We need one part that closes both sides and the back of a toy robot's housing, and comes off for repairs. Origin: desk level, on the centre plane, at the hip axes; x points rearward.

The housing is a face, a roof and a floor. The open edges of all three lie on one surface, which passes y ±35.1 beside the hips and x 38.5 behind at the height z 97, and leans inward by 2.3° toward the floor. The outsides of roof and floor lie at z 114.8 and 48.3 at x 0 and spread by 4.3° each toward the back; the face stands at x -34.7 at z 97, leans forward by 2° toward the roof and is bowed to a radius of 120. Seen from the side, it runs into the roof with a radius of 18.5 and into the floor with one of 12. Moulding gates leave stubs of 2 x 1.2 mm, up to 0.5 mm long, on the centre plane at the rear edges: at z 116.2 on the roof and z 47.1 on the floor. Inside, two upright walls (y 31.3 to 32.9) have 1.9 mm slots at z 92.6, open rearward from x -12 and closed at x -17.5. Screw bosses on the centre plane, for 2 mm tapping screws with 3.8 mm heads, face rearward at x 35.9, z 50.7 and at x 38.4, z 112.9. The battery pack's end, at x 31, needs a stop; its cells lie at y ±7, z 53.5 to 68.5. The roof above, underside z 114.9 at x 31, needs a prop against a child's press.

A rounded USB grip of 10.6 x 8.5 enters at y -8, z 102.7. A 3.6 mm switch lever at z 100.8 travels from y 4.8 to 7.2. Yearly need: 10,000.

A single U reaches both sides and the back with no seam at the rear corners. Moulded in ABS and drawn rearward, it needs no slides, because its sides open toward the front by 3.5° outside and 4.5° inside. The wall is 2.3 mm at the back and thins toward the front edges. A field sunk 0.8 mm, which leaves 1.5 mm of wall, runs round the back and fades out along the sides.

Long free sides would spread when pulled. A rail on each side therefore runs into the slot of the upright wall and hooks behind it. Two screws at the back, with sunk heads, hold the cover on.

Fins do the inside work. The lower two, at y ±7, meet one cell each and stop the pack. The upper two are ledges just under the roof. All have ramps, so that they ride in as the cover slides on.

The USB window is 12 x 9.2 mm. The switch window is 8 mm wide, which leaves 1 mm beyond the lever at each end of its travel.

The model, in CadQuery:

```python
"""Back cover. Both sides and the back in one U. It slides on from behind: its rails run into the slots of the cheeks, the two upright walls inside the housing, and hook behind them,
and its fins ride in between floor and top before the switch's lever reaches its window."""

from math import asin, cos, radians, sin, sqrt, tan
import cadquery as cq

WALL = 2.2
DRAFT = 0.6
PLAY = 0.15
FIT = 0.25
CLEAR = 2.3
HEAD_ROOM = 4.2
RIB_ROOT = 0.4
GATE_W, GATE_T, GATE_ROOM = 2, 1.2, 0.5  # the gates on the rear edges of floor and top, and the cover's reliefs for their stubs
EYE_Z = 97
FACE_X, FACE_BOW, FACE_LEAN = -34.7, 120, 2
TOP_Z, FLOOR_Z, SLOPE = 114.8, 48.3, 4.3  # heights at x = 0; top and floor open toward the back
CHIN_R = 12
CORNER_X, CORNER_Y, CORNER_R, BACK_R = 11.2, 9.6, 27, 45
SIDE_ANGLE, INNER_ANGLE, TAPER = 3.5, 4.5, 2.3
COVER_WALL, COVER_EDGE = 2.3, 0.7
COVER_PROUD = (0.4, -0.2, 0.2, 20.5)  # at face, top and floor, and its radius at the brow
FIELD_DEPTH, FIELD_ANGLE, FIELD_X, FIELD_R, FIELD_TOP, FIELD_LOW = 0.8, 6.2, -6.5, 13, 107.3, 56.4
CHEEK_Y = 31.3
BACK_SCREW_Z = (50.7, 112.9)
BACK_PAD = 3.2
BACK_PAD_D = 5
BACK_SINK = 1.7
RAIL_Z, RAIL_Y, RAIL_T, RAIL_HOOK, RAIL_STOP = 92.6, 28.2, 1.3, 3.8, -17.5
FIN_T, FIN_RAMP, TOP_FIN_X, TOP_FIN_Y, TOP_FIN_Z, STOP_FIN_Z = 1.3, 1.6, 31, 10, 109, 64
PACK_L = 54
PACK_W = 29
PACK_H = 15
PACK_X = 4
CELL_Y = (PACK_W - PACK_H) / 2
PACK_REAR = PACK_X + PACK_L / 2
BOARD_Z = 105.6
BOARD_T = 1.6
BOARD_HALF = ((-17, 30), (22, 30), (33, 20), (36, 14))
PARTS_Z, BOARD_REAR = BOARD_Z - BOARD_T, BOARD_HALF[-1][0]
USB_Y, USB_SIZE, USB_WINDOW = -8, (5.3, 7.5, 2.6), (12, 9.2)  # micro USB B; its plug's grip is 10.6 x 8.5 at most
SWITCH_Y = 6
SWITCH_SIZE = (6.6, 12.7, 6.4)
SWITCH_WINDOW = (8, 5.5)


def slope(angle):
    return tan(radians(angle))


def round_corners(outline, corners):
    """A sketch of that outline, with those corners rounded that lie at the given points: {point: radius}."""
    sketch = cq.Sketch().polygon([*outline, outline[0]])
    for point, radius in corners.items():
        sketch = sketch.reset().vertices(cq.NearestToPointSelector((*point, 0))).fillet(radius)
    return sketch.reset()


def lying_on(edges, *solids):
    """Those edges that lie on the skin of each of these solids."""
    skins = [cq.Compound.makeCompound(solid.shells().vals()) for solid in solids]
    spot = lambda e, t: cq.Vertex.makeVertex(*e.positionAt(t).toTuple())
    return [e for e in edges if all(skin.distance(spot(e, t)) < 0.01 for skin in skins for t in (0.2, 0.8))]


def rod(start, d, length):
    """A cylinder from start along x."""
    return cq.Workplane("YZ", origin=start).circle(d / 2).extrude(length)


def rounded_block(start, width, height, r, length):
    """A block from start along x, with its long edges rounded."""
    return (
        cq.Workplane("YZ", origin=start)
        .box(width, height, length, centered=(True, True, False))
        .edges("|X")
        .fillet(r)
    )


def fin(y, outline, tip, thick=FIN_T):
    """A rib that stands along x, with that outline in x and z: so thick at x = tip, and thicker by the draft behind it."""
    xs, zs = [x for x, z in outline], [z for x, z in outline]
    half = lambda x: thick / 2 + (x - tip) * slope(DRAFT)
    wedge = (
        cq.Workplane("XY", origin=(0, 0, min(zs) - 1))
        .polyline([(x, y + side * half(x)) for x, side in ((tip - 1, -1), (max(xs) + 1, -1), (max(xs) + 1, 1), (tip - 1, 1))])
        .close()
        .extrude(max(zs) - min(zs) + 2)
    )
    return cq.Workplane("XZ", origin=(0, y, 0)).polyline(outline).close().extrude(WALL, both=True).intersect(wedge)


def swept(face, top, floor, brow_r):
    """The housing's side view, grown at face, top and floor, and swept round the axis of the face's bow."""
    def corner(height, rise):
        x = (FACE_X - face + (EYE_Z - height) * slope(FACE_LEAN)) / (1 + rise * slope(FACE_LEAN))
        return x, height + rise * x

    brow, chin, far = corner(TOP_Z + top, slope(SLOPE)), corner(FLOOR_Z - floor, -slope(SLOPE)), 70
    axis_x = FACE_X + FACE_BOW
    view = round_corners(
        [brow, chin, (far, FLOOR_Z - floor - far * slope(SLOPE)), (far, TOP_Z + top + far * slope(SLOPE))],
        {brow: brow_r, chin: CHIN_R + face},
    )
    return (
        cq.Workplane("XZ")
        .placeSketch(view)
        .revolve(170, (axis_x, 0, 0), (axis_x, 1, 0))
        .rotate((axis_x, 0, 0), (axis_x, 0, 1), -85)
    )


def floor_inside(x):
    return FLOOR_Z + WALL - x * slope(SLOPE)


def top_inside(x):
    return TOP_Z - WALL + x * slope(SLOPE)


def back_x(z):
    """Where the cover's back crosses the centre plane at that height."""
    return CORNER_X - sqrt((BACK_R - CORNER_R) ** 2 - CORNER_Y ** 2) + BACK_R + (z - EYE_Z) * slope(TAPER)


def plan(inset=0.0, angle=SIDE_ANGLE):
    """The cover's plan, set in by inset: straight sides, round corners and a bowed back, tapering toward the floor."""
    top, low, front = 145, 20, -65
    r, turn = CORNER_R + (top - EYE_Z) * slope(TAPER) - inset, asin(CORNER_Y / (BACK_R - CORNER_R))
    on_corner = lambda a: (CORNER_X + r * cos(a), CORNER_Y + r * sin(a))
    side = radians(90 - angle)
    start, middle, end = on_corner(side), on_corner((side + turn) / 2), on_corner(turn)
    tip = (front, start[1] + (start[0] - front) * slope(angle))
    flip = lambda p: (p[0], -p[1])
    return (
        cq.Workplane(cq.Plane((0, 0, top), (1, 0, 0), (0, 0, -1)))
        .moveTo(*start)
        .lineTo(*tip)
        .lineTo(*flip(tip))
        .lineTo(*flip(start))
        .threePointArc(flip(middle), flip(end))
        .threePointArc((back_x(top) - inset, 0), end)
        .threePointArc(middle, start)
        .close()
        .extrude(top - low, taper=TAPER)
    )


def field_outline():
    """The sunk field of the cover seen from the side; it runs on round the back."""
    far, x = 60, FIELD_X
    upper, lower = (x, FIELD_TOP + x * slope(SLOPE)), (x, FIELD_LOW - x * slope(SLOPE))
    view = round_corners(
        [upper, lower, (far, FIELD_LOW - far * slope(SLOPE)), (far, FIELD_TOP + far * slope(SLOPE))],
        {upper: FIELD_R, lower: FIELD_R},
    )
    return cq.Workplane("XZ").placeSketch(view).extrude(far, both=True)


def cover_windows():
    """Openings for the USB plug and the switch's lever."""
    x = BOARD_REAR - 3
    usb = rounded_block((x, USB_Y, PARTS_Z - USB_SIZE[2] / 2), *USB_WINDOW, 2, 10)
    switch = rounded_block((x, SWITCH_Y, PARTS_Z - SWITCH_SIZE[2] / 2), *SWITCH_WINDOW, 1, 10)
    return usb.union(switch)


def rear_gate(screw_z):
    """Where floor or top is gated: in the inner half of its rear edge, straight below or above the cover's screw at that height."""
    x = back_x(screw_z) - COVER_WALL
    z = top_inside(x) + GATE_T / 2 if screw_z > EYE_Z else floor_inside(x) - GATE_T / 2
    return back_x(z) - COVER_WALL - PLAY, 0, z


def gate_relief(screw_z):
    """Room in the cover's inner face for that gate's stub."""
    return rounded_block(rear_gate(screw_z), GATE_W + 4 * GATE_ROOM, GATE_T + 2 * FIT, GATE_ROOM, PLAY + GATE_ROOM)


tip, root, face, far = RAIL_STOP - RAIL_HOOK, RAIL_STOP + 2 * PLAY, CHEEK_Y - 2 * PLAY, back_x(TOP_Z)
grow = (far - tip) * slope(DRAFT)
rails = (
    cq.Workplane("YZ", origin=(tip, RAIL_Y + 7, RAIL_Z))
    .rect(14, RAIL_T)
    .workplane(offset=far - tip)
    .center(-grow, 0)
    .rect(14, RAIL_T + 2 * grow)
    .loft(ruled=True)
)
# the notch for the cheek, and the hook's lead-in
notch = (
    cq.Workplane("XY", origin=(0, 0, RAIL_Z))
    .polyline([(tip - 1, face - 2), (tip + 1.4, face), (root, face), (root, 2 * face), (tip - 1, 2 * face)])
    .close()
    .extrude(2 * RAIL_T, both=True)
)
# The lower fins are the pack's rear stop; the upper ones are ledges for the top
low, high = lambda x: floor_inside(x) + PLAY, lambda x: top_inside(x) - PLAY
stop_fin = fin(CELL_Y, [(PACK_REAR, low(PACK_REAR) + FIN_RAMP), (PACK_REAR + FIN_RAMP, low(PACK_REAR + FIN_RAMP)), (far, low(far)),
                        (far, STOP_FIN_Z + 1), (PACK_REAR, STOP_FIN_Z)], PACK_REAR)
top_fin = fin(TOP_FIN_Y, [(TOP_FIN_X, TOP_FIN_Z + 1), (far, TOP_FIN_Z), (far, high(far)),
                          (TOP_FIN_X + FIN_RAMP, high(TOP_FIN_X + FIN_RAMP)), (TOP_FIN_X, high(TOP_FIN_X) - FIN_RAMP)], TOP_FIN_X)
rails = (
    rails.cut(notch)
    .union(stop_fin)
    .union(top_fin)
    .intersect(plan(COVER_WALL - 0.8, INNER_ANGLE))
)
rails = rails.union(rails.mirror("XZ"))

inside = plan(COVER_WALL, INNER_ANGLE)
cover = (
    swept(*COVER_PROUD)
    .intersect(plan())
    .edges()
    .filter(lambda e: e.geomType() not in ("LINE", "CIRCLE"))  # the outline of sides and back
    .fillet(COVER_EDGE)
    .cut(inside)
    .cut(field_outline().cut(plan(FIELD_DEPTH, FIELD_ANGLE)))
    .union(rails)
)
roots = lying_on(cover.edges().vals(), rails, inside)
cover = cover.newObject([e for e in roots if e.Length() > 2 * FIN_T]).fillet(RIB_ROOT)
for z in BACK_SCREW_Z:
    cover = cover.cut(gate_relief(z))
cover = cover.cut(cover_windows())
for z in BACK_SCREW_Z:
    cover = (
        cover.union(rod((back_x(z) - BACK_PAD, 0, z), BACK_PAD_D, BACK_PAD - BACK_SINK - 0.2))
        .cut(rod((back_x(z) - BACK_SINK, 0, z), HEAD_ROOM, 2 * BACK_SINK))
        .cut(rod((back_x(z), 0, z), CLEAR, -2 * BACK_PAD))
    )

result = cover
```
